Each shin of a walking robot has a side plate on its right, which joins knee to ankle. On the right leg it is driven, on the left leg it only follows, and one piece should serve for both. Datum in mm: knee axis; x forward, y up, z outward from the leg's middle.
- Ankle axis at y −33.5.
- The housings of knee and ankle end at z 15 and turn against the plate.
- In front, the ankle's housing has a recess beside the plate, 1.4 deep, from y −35.5 to −25, where a blade can go in to prise the plate off.
- The ankle stands between the toe cap and heel of a shoe, whose walls start 12.6 from the ankle axis and lean apart upward. The shin leans 40° forward and 50° back there.
- Pivots at both axes: heads 11 across with flats 8 apart, facing front and back, z 15.2 to 18. A central hole takes a 2 mm countersunk screw from outside. Stall torque 0.33 N m.
- Front cover: edge at z 13.5, outer face at x 15.8, from y 10.5 to −15.3. Its bosses, 3.6 across, end at z 16.5 at (8, −16.7) and (−7, −17), and take 1.7 mm screws.
- The other leg's middle is 41 away, and has the same width to keep.
- Falls are common; 40,000 a year.

Room across the leg settles the thickness. Half of the 41 mm between the legs is 20.5 mm, and the housing takes 15. The plate runs from z 15.6 to 19.6: 0.6 mm clear of the housing, 4 mm thick, and 0.9 mm short of the middle between the legs. Pivot screws must therefore be sunk flush.

Both axes get the same keyed pocket, 2.4 mm deep, with a countersunk hole in its floor. The head is a press fit on its round and its flats, which carry the stall torque. Driven and free pivots fit alike, so the piece serves on either leg.

I choose PC-ABS because the pocket's floor is only 1.6 mm thick and has to survive falls. It is injection moulded, and cored from inside to 2 mm in six places. Two cores, one in front of the knee's pocket and one between the pockets, are not enough: behind the knee's pocket a band 6.5 mm wide would stay solid, 4 mm thick, and so would the strips beside the lower core. PC-ABS is best kept below about 3.5 mm, and the outside would be likely to sink there. So a curved groove runs over the knee's pocket and down behind it, a core follows below that, and one more lies in each strip below the screws. Walls of 1.6 to 3.5 mm are left round pockets, screws and edges. Behind the ankle's pocket the plate is only about 4 mm wide, which leaves no room for a core: that spot stays solid, and may still sink a little.

The front edge wraps round to the cover with a 5 mm radius and leaves a 0.1 mm seam. Counterbored seats take the cover's bosses. Toward the ankle the plate narrows to about 15 mm.

The part in FreeCAD (millimetres):

```python
"""Shin side right, drawn as the left one, with x backward, and mirrored at the end."""

import math
import FreeCAD as App
import Part
from FreeCAD import Vector

SHIN = 33.5
WALL = 1.6
DRAFT = 0.6
PLAY = 0.1  # between pieces that are fixed to each other
LEAD_IN = 0.3
CHEEK_IN, CHEEK_OUT = 15.6, 19.6
HEAD = 11
HEAD_FLATS = 8
HEAD_TOP = 18
POCKET = HEAD_TOP - CHEEK_IN
ROUND_TIGHT, FLAT_TIGHT = 0.06, 0.1  # a head is pressed in on its round and flats; a leg servo's stall adds 10 MPa on its flats
CENTRE_HOLE, SUNK_HEAD, SUNK_RIM = 2.2, 3.8, 0.3  # in the legs an M2 screw, ISO 7046, draws cheek, horn and output together
CLEARANCE = 1.9
COUNTERBORE = 3.6
BOSS = 3.6
SPIGOT = 0.9
WELL_FLOOR = 2.2
CUFF_TOP = 10.5
CUFF_LOW = -15.3
CUFF_IN = 13.7
CUFF_OUT = 15.8
CUFF_HALF = 13.5
CUFF_CORNER = 5
SHIN_SIDE = [(-CUFF_OUT, CUFF_TOP, 1), (-CUFF_OUT, CUFF_LOW, 1), (-12.3, CUFF_LOW, 1), (-6, -SHIN - 7.2, 6), (6, -SHIN - 7.2, 6), (10.5, -19, 20),
             (10.5, CUFF_TOP, 10)]
SHIN_SLOT, SHIN_SLOT_DEEP = (-12, -6, -SHIN - 2.5, -SHIN + 3.5), 1.2  # in the front edge, for a blade that prises the plate off; it ends 2 short of the ankle's pocket
SHIN_SCREWS = [(-8, -16.7), (7, -17)]
# Cores before and behind the knee's pocket, and in both edges below the screws
SHIN_CORES = [(-11.5, -6, -12.8, 8), (6, 8.5, -13.1, -1), (-7.6, -6, -27, -20.6), (5.5, 6.9, -28, -20.9)]


def outline(corners, z=0, inset=0):
    """A wire at height z from counterclockwise corners (x, y, radius), less an inset."""
    points = [Vector(x, y, z) for x, y, _ in corners]
    arcs = []
    for i, (_, _, radius) in enumerate(corners):
        corner = points[i]
        back = (points[i - 1] - corner).normalize()
        ahead = (points[(i + 1) % len(points)] - corner).normalize()
        half = back.getAngle(ahead) / 2
        middle = (back + ahead).normalize()
        centre = corner + middle * (radius / math.sin(half))
        reach = radius / math.tan(half)
        convex = ahead.cross(back).z > 0
        scale = (radius - inset if convex else radius + inset) / radius
        ends = (corner + back * reach, centre - middle * radius, corner + ahead * reach)
        arcs.append([centre + (p - centre) * scale for p in ends])
    edges = []
    for i, arc in enumerate(arcs):
        edges.append(Part.Arc(*arc).toShape())
        edges.append(Part.LineSegment(arc[2], arcs[(i + 1) % len(arcs)][0]).toShape())
    return Part.Wire(edges)


def bar(box, z, inset=0):
    """A wire at height z round a rectangle (x0, x1, y0, y1), less an inset."""
    x0, x1, y0, y1 = box
    x0, x1, y0, y1 = x0 + inset, x1 - inset, y0 + inset, y1 - inset
    return Part.makePolygon([Vector(x0, y0, z), Vector(x1, y0, z), Vector(x1, y1, z), Vector(x0, y1, z), Vector(x0, y0, z)])


def block(boxes, root, tip, draft=DRAFT):
    """Ribs, pads or windows: rectangles at height root, drawn in by the draft toward tip."""
    inset = abs(tip - root) * math.tan(math.radians(draft))
    return [Part.makeLoft([bar(box, root), bar(box, tip, inset)], True, True) for box in boxes]


def post(spots, d, start, end, draft=DRAFT):
    """Round posts or holes, d across at height start, which open by the draft toward end."""
    length = abs(end - start)
    axis = Vector(0, 0, -1 if end < start else 1)
    if draft:
        wide = d / 2 + length * math.tan(math.radians(draft))
        return [Part.makeCone(d / 2, wide, length, Vector(x, y, start), axis) for x, y in spots]
    return [Part.makeCylinder(d / 2, length, Vector(x, y, start), axis) for x, y in spots]


def wells(spots, z, top, d=BOSS, clearance=CLEARANCE, counterbore=COUNTERBORE):
    """Where the cover's bosses are screwed: a seat for the spigot above z, a floor and a counterbore."""
    return (post(spots, d + PLAY, z - 1, z + SPIGOT, 0)
            + post(spots, d + PLAY, z + LEAD_IN, z, 30)
            + post(spots, clearance, z, z + WELL_FLOOR, 0)
            + post(spots, counterbore, z + WELL_FLOOR, top))


def head(place, round_play=0, flat_play=0):
    """The head of a horn or idler: round, with two flats that carry the torque."""
    r = (HEAD + round_play) / 2
    x = (HEAD_FLATS + flat_play) / 2
    y = math.sqrt(r**2 - x**2)
    a, b, c, d = [place + Vector(*p) for p in ((x, y, 0), (-x, y, 0), (-x, -y, 0), (x, -y, 0))]
    return Part.Wire([
        Part.Arc(a, place + Vector(0, r, 0), b).toShape(),
        Part.LineSegment(b, c).toShape(),
        Part.Arc(c, place + Vector(0, -r, 0), d).toShape(),
        Part.LineSegment(d, a).toShape(),
    ])


def head_seat(place, wider=0):
    return head(place, wider - ROUND_TIGHT, wider - FLAT_TIGHT)


def pocket(place, depth=POCKET):
    """The keyed pocket for such a head, sunk along z, with a lead-in and a countersunk hole in its floor."""
    seat = Part.Face(head_seat(place)).extrude(Vector(0, 0, depth))
    lead_in = Part.makeLoft([head_seat(place, LEAD_IN), head_seat(place + Vector(0, 0, LEAD_IN))], True, False)
    face, rim = CHEEK_OUT - CHEEK_IN, SUNK_HEAD / 2 + PLAY
    low = face - SUNK_RIM - (SUNK_HEAD - CENTRE_HOLE) / 2
    profile = [(0, 0), (CENTRE_HOLE / 2, 0), (CENTRE_HOLE / 2, low), (rim, face - SUNK_RIM + PLAY), (rim, face), (0, face), (0, 0)]
    section = Part.Face(Part.makePolygon([place + Vector(x, 0, z) for x, z in profile]))
    countersink = section.revolve(place, Vector(0, 0, 1), 360)
    return [seat, lead_in, countersink]


def round_top(part, radius):
    return part.makeFillet(radius, [e for e in part.Edges if e.CenterOfMass.z > CHEEK_OUT - 0.01])


def shin_side_skin():
    seam = CUFF_HALF + PLAY
    inset = (CHEEK_OUT - seam) * math.tan(math.radians(DRAFT))
    skin = Part.makeLoft([outline(SHIN_SIDE, seam), outline(SHIN_SIDE, CHEEK_OUT, inset)], True, True)
    skin = round_top(skin, 0.6)
    # it wraps round to the cuff
    corner = Part.makeBox(2 * CUFF_CORNER, 2 * SHIN, 2 * CUFF_CORNER,
                          Vector(-CUFF_OUT - CUFF_CORNER, -SHIN, CHEEK_OUT - CUFF_CORNER))
    bend = Part.makeCylinder(CUFF_CORNER + 0.1, 2 * SHIN,
                             Vector(CUFF_CORNER - CUFF_OUT + 0.1, SHIN, CHEEK_OUT - CUFF_CORNER - 0.05), Vector(0, -1, 0))
    return skin.cut(corner.cut(bend))


def make_shin_side_left():
    deep = CHEEK_OUT - 2
    # a core that runs round the knee's pocket, above and behind
    groove = post([(0, 0)], 2 * (CUFF_TOP - 2), deep, CHEEK_IN)[0]
    groove = groove.cut(post([(0, 0)], HEAD + 2 * WALL, CHEEK_IN, deep)[0])
    groove = groove.common(block([(-4, CUFF_TOP, 1, CUFF_TOP)], CHEEK_IN, deep)[0])

    side = shin_side_skin()
    cuts = block([(-CUFF_IN, 20, -2 * SHIN, 20)], CUFF_HALF, CHEEK_IN)
    for y in (0, -SHIN):
        cuts += pocket(Vector(0, y, CHEEK_IN))
    cuts += wells(SHIN_SCREWS, CHEEK_IN, CHEEK_OUT)
    cuts += block([(-4, 3.5, -SHIN + HEAD / 2 + WALL, -HEAD / 2 - WALL), *SHIN_CORES], CHEEK_IN, deep)  # cored out
    cuts.append(groove)
    cuts += block([SHIN_SLOT], CHEEK_IN, CHEEK_IN + SHIN_SLOT_DEEP)
    for tool in cuts:
        side = side.cut(tool)
    return side


piece = make_shin_side_left()

result = piece.mirror(Vector(0, 0, 0), Vector(1, 0, 0))
Part.show(result)
```
